- One of six blades that push a stretched O-ring off a gripper's fingers; 1,200 a year. Datum: gripper axis and the blade's seat (Z 0).
- Seat: steel star arm with an M3 thread, 6 deep, at radius 21 and a 2 mm pin hole at radius 16.5. At radius 25.5 there is only a 2.8 mm wide notch in the housing, 3 mm deep. The arm moves 5 mm forward.
- Fingers at ±30°: feet 8 wide, to Z 8.9, with 5.5 mm screw heads at radius 7.5 up to Z 10.9. They slide outward only.
- The ring lies at Z 16.9, and the finger tips end at Z 19.9. As the fingers open, their tips carry the ring outward from radius 2.1 to 8.1.
- A shaft of up to 10.5 mm comes through the centre.
- Push: up to 55 N a blade.

The blade has to squeeze between two fingers, reach the ring and still leave room for the shaft. It ends at radius 5.5, which clears a 10.5 mm shaft by 0.25 mm.

Its outer part is 9 mm wide, for the screw. Toward the centre the flanks taper parallel to the fingers' sides, with about 0.35 mm between them, into a 3 mm tongue that pushes the ring. Beside the screw heads 3 mm would collide, so up to Z 11.4 the tongue is only 1.4 mm thick and passes them by 0.3 mm.

At 17 mm high it starts 0.1 mm above the ring's seat and finishes 2.1 mm beyond the finger tips. The opening fingers therefore drag the ring over the end of the tongue, where sharp edges could nick the rubber. So the blade's outline at Z 17 has a 0.3 mm radius. It starts 0.2 mm below the ring's seat, and the ring meets only the round.

Loads are small and the blade is moved every cycle, so it is milled from 6061-T6 and anodised. The M3 head sits 12.5 mm down in a counterbore. One dowel locates the blade in the arm. A second hangs in the notch with 0.4 mm on each side, which is too much to be of use: the screw in its 3.2 mm hole stops a loose blade first, with the end of the tongue about 0.25 mm off centre. That dowel can be left out (the model still has the hole for it), and the fitter still centres the blade before tightening.

The model, in build123d:

```python
"""Blade."""

from math import radians, tan
from build123d import *

JAWS = 6
HALF_PITCH = 180 / JAWS
DRILL_POINT = 140
M3_CLOSE = 3.2
M3_HEAD_BORE = 6
REAM_RUNOUT = 0.6
PIN_D = 2
BLADE_H, BLADE_W = 17, 9
BLADE_INNER_R, BLADE_OUTER_R = 5.5, 27.5
BLADE_SCREW_R, DOWEL_PITCH = 21, 9
DOWEL_RADII = (BLADE_SCREW_R - DOWEL_PITCH / 2, BLADE_SCREW_R + DOWEL_PITCH / 2)
TONGUE_W, TONGUE_BLEND = 3, 5
TONGUE_THIN_W, TONGUE_THIN_H = 1.4, 11.4  # beside the inner finger screws
TOP_ROUND = 0.3  # the opening fingers drag the ring over the end of the tongue
BLADE_BORE_DEPTH = 12.5
DOWEL_IN = 3.2
PIN_HOLE_D = PIN_D + 0.02  # the walls round the dowels are too thin for a press fit: they are set in retaining compound
DOWN = (Align.CENTER, Align.CENTER, Align.MAX)
FLANK = tan(radians(HALF_PITCH))


def point_length(d):
    return d / 2 / tan(radians(DRILL_POINT / 2))


def drilled_to_ream(d):
    return round(d - 0.1, 1)


def sink(d, depth):
    """A flat-bottomed hole down from each current location."""
    Cylinder(d / 2, depth, align=DOWN, mode=Mode.SUBTRACT)


def drill(d, depth):
    sink(d, depth)
    with Locations((0, 0, -depth)):
        Cone(0, d / 2, point_length(d), align=DOWN, mode=Mode.SUBTRACT)


def ream(d, depth):
    sink(d, depth)
    drill(drilled_to_ream(d), depth + REAM_RUNOUT)


def symmetric(points):
    """A whole outline from its half above the x axis."""
    return [(x, -y) for x, y in points] + [(x, y) for x, y in reversed(points) if y]


def corners_at(sketch, x):
    return sketch.vertices().filter_by(lambda v: abs(v.X - x) < 1e-4)


def blade_outline(tongue, inner_r):
    inner, outer = DOWEL_RADII
    knee = inner - (BLADE_W - tongue) / 2 / FLANK
    with BuildSketch() as plan:
        Polygon(*symmetric([(0, tongue / 2), (knee, tongue / 2), (inner, BLADE_W / 2), (outer, BLADE_W / 2),
                            (BLADE_OUTER_R, BLADE_W / 2 - (BLADE_OUTER_R - outer) * FLANK)]), align=None)
        fillet(corners_at(plan, knee), TONGUE_BLEND)
        Rectangle(2 * inner_r, 2 * BLADE_W, mode=Mode.SUBTRACT)
    return plan.sketch


inner_r = BLADE_INNER_R
tongue = TONGUE_W

with BuildPart() as blade:
    with BuildSketch(Plane.XY.offset(TONGUE_THIN_H)):
        add(blade_outline(tongue, inner_r))
    extrude(amount=BLADE_H - TONGUE_THIN_H)
    extrude(blade_outline(TONGUE_THIN_W, inner_r), TONGUE_THIN_H)
    with Locations((BLADE_SCREW_R, 0, BLADE_H)):
        CounterBoreHole(M3_CLOSE / 2, M3_HEAD_BORE / 2, BLADE_BORE_DEPTH)
    with Locations(*[Plane((r, 0, 0), z_dir=(0, 0, -1)) for r in DOWEL_RADII]):
        ream(PIN_HOLE_D, DOWEL_IN)
    fillet(blade.faces().sort_by(Axis.Z)[-1].outer_wire().edges(), TOP_ROUND)

result = blade.part
```
